A robot shows its state by a cyan light strip in each side of its shell. This part fills the strip's openings from inside, passes the light and carries the light board.

Requirements, from the strip's centre:
- The shell wall is ABS, 3 mm thick, with seven openings in line: 143.6 x 11.6 mm at 0; 19.6 x 10.6 at ±85.5; 7.6 x 9.1 at ±102.5; 8.6 x 5.6 at ±114. Their corners have a 1.9 mm radius.
- Outside, the lit faces lie about flush with the shell.
- The light board is 264 x 20 x 1.6 mm, with holes at ±126 mm. It sits on 4 mm spacers, its face 11 mm behind the wall, and is held by M3 x 12 screws from behind.
- Room behind the wall: 280 x 40 mm.
- 200 a year, for indoor use.

Seven separate lenses would each need aligning and bonding, so I make one piece: a back plate with seven segments standing on it. It is routed from tinted acrylic, which needs no mould at 200 a year.

The segments stand 3 mm proud to fill the wall and are 0.3 mm smaller than the openings all round. The gaps between them are at least 4 mm, so a 3 mm cutter passes.

The plate is 264 x 24 mm. That leaves a bonding land of 6.2 mm above and below the longest opening and 13.7 mm at the ends. It is 7 mm thick, which with the 4 mm spacers puts the board's face 11 mm behind the wall. The screws reach 12 − 1.6 − 4 = 6.4 mm into it, so two M3 threads cut straight into the acrylic, outside the lit length, hold the light board.

CAD program (build123d, mm):

```python
"""Side window."""

from build123d import *

def grid(xs, ys):
    return [(x, y) for x in xs for y in ys]


def both(*sizes):
    return sorted(side * size for size in sizes for side in (-1, 1))


SHELL_WALL = 3
LIGHT_R = 1.6
SIDE_LIGHT = [(0, 143, 11), (85.5, 19, 10), (102.5, 7, 8.5), (114, 8, 5)]  # middle, length and height of the segments
WINDOW_L, WINDOW_H, WINDOW_T, WINDOW_SCREW = 264, 24, 7, 126  # behind the wall


def holes(places, diameter, z=0):
    with Locations(*[(x, y, z) for x, y in places]):
        Hole(diameter / 2)


def segments(light, play=0):
    with BuildSketch() as strip:
        for middle, length, height in light:
            with Locations(*{(middle, 0), (-middle, 0)}):
                RectangleRounded(length + 2 * play, height + 2 * play, LIGHT_R + play)
    return strip.sketch


light = SIDE_LIGHT

with BuildPart() as window:
    with BuildSketch():
        RectangleRounded(WINDOW_L, WINDOW_H, 3)
    extrude(amount=-WINDOW_T)
    extrude(segments(light), SHELL_WALL)
    holes(grid(both(WINDOW_SCREW), [0]), 3)

result = window.part
```
